A rover's wheel hub runs in a plain sleeve, and this part holds that sleeve in line with the gearmotor, so that landings do not reach the motor's shaft.

Datum: outer face of the 2 mm bracket that it seats on; distances are outboard.
- The bracket has a 10.3 mm hole. Through it comes the gearbox's boss, 7 mm in diameter, ending at 0.5 mm. Two M3 threads in the gearbox, 17 mm apart and level with its shaft, one on each side, are reached through the bracket.
- Sleeve: 23.92 mm in diameter from 5.7 to 15.7 mm, then a flange of 31 mm. A groove 3.15 mm wide and 21 mm in diameter is centred at 10.7 mm. It must not turn or come out, but must be removable from below with the wheel off.
- The hub's end, 10 mm in diameter, reaches in to 3.3 mm, with a 16 mm clip from 4.5 mm.
- The wheel's cup, bore 36 mm, turns round it from 4.5 mm outward.
- Loads: 430 N across, 970 N inward.

Dusty ground. Ten a year.

Everything here must share one axis, so it is a turned part, in 6061-T6. A 10 mm spigot with a 7 mm bore slips over the gearbox's boss and centres the housing on the shaft; the bracket's hole only has to clear it.

The sleeve's seat is 24 mm, bored in the same chucking as the boss's bore, so the two stay in line. The outside is 31 mm, to match the sleeve's flange. That leaves a 3.5 mm wall and 2.5 mm of air to the turning cup. The flange rests on the rim: 970 N over about 250 mm² is 4 MPa.

The floor is 2 mm thick, with two 3.4 mm holes. Low button heads, 1.65 mm high, end at 3.65 mm, short of the clip at 4.5 mm. They pass beside the hub's end: they begin 5.65 mm from the axis, and it ends at 5 mm.

One M3 thread through the wall at 10.7 mm takes a set screw that enters the sleeve's groove from below and presses on its floor. A 5 mm screw ends flush with the outside, clear of the cup. Acetal creeps under its tip, so thread lock must keep it from working out; the two button heads get the same. As the tip's grip fades, the seat still keeps the sleeve from turning: the wheel's load presses on both its faces, and friction has an arm of 12 mm at the seat against 5 mm at the hub.

CAD program (FreeCAD, mm):

```python
"""Bearing housing. Centred on the gearbox's boss and held by its two screws. The set screw looks down.

z = 0 is the bracket's outer face; z points outboard and x down.
"""

import FreeCAD as App
import Part
from FreeCAD import Vector

M3_CLEAR = 3.4
SLEEVE_L = 11.5
SLEEVE_FLANGE = 1.5
END_PLAY = 0.2
SLEEVE_GROOVE_Z = 5
CLIP_GROOVE_W = 1.1
CLIP_LIP = 1.2
HUB_GAP = 1.3
HOUSING_D, HOUSING_BORE, HOUSING_FLOOR, SPIGOT_D, SPIGOT_L = 31, 24, 2, 10, 1.8
LEAD_IN = 0.3
SLEEVE_Z = HOUSING_FLOOR + HUB_GAP + CLIP_LIP + CLIP_GROOVE_W + END_PLAY / 2
HOUSING_L = SLEEVE_Z + SLEEVE_L - SLEEVE_FLANGE
SET_SCREW_Z = SLEEVE_Z + SLEEVE_GROOVE_Z
BOSS_D = 7
FACE_HOLES = 17


def rod(d, h, at=(0, 0, 0)):
    """A cylinder that stands on the point at."""
    return Part.makeCylinder(d / 2, h, Vector(*at))


def row(count, pitch):
    return [(k - (count - 1) / 2) * pitch for k in range(count)]


MOTOR_SCREWS = [(0, y) for y in row(2, FACE_HOLES)]

housing = rod(HOUSING_D, HOUSING_L)
housing = housing.fuse(rod(SPIGOT_D, SPIGOT_L, (0, 0, -SPIGOT_L))).removeSplitter()
housing = housing.cut(rod(BOSS_D, HOUSING_L, (0, 0, -SPIGOT_L)))
housing = housing.cut(rod(HOUSING_BORE, HOUSING_L, (0, 0, HOUSING_FLOOR)))

circles = [e for e in housing.Edges if isinstance(e.Curve, Part.Circle)]
spigot = [e for e in circles if abs(e.Curve.Center.z + SPIGOT_L) < 1e-4]
back = [e for e in circles
        if abs(e.Curve.Center.z) < 1e-4 and abs(e.Curve.Radius - HOUSING_D / 2) < 1e-4]
mouth = [e for e in circles if abs(e.Curve.Center.z - HOUSING_L) < 1e-4]
housing = housing.makeChamfer(LEAD_IN, spigot + back + mouth)

for x, y in MOTOR_SCREWS:
    housing = housing.cut(rod(M3_CLEAR, HOUSING_FLOOR, (x, y, 0)))
housing = housing.cut(
    Part.makeCylinder(3 / 2, HOUSING_D, Vector(0, 0, SET_SCREW_Z), Vector(1, 0, 0)))        # M3

result = housing
Part.show(result)
```
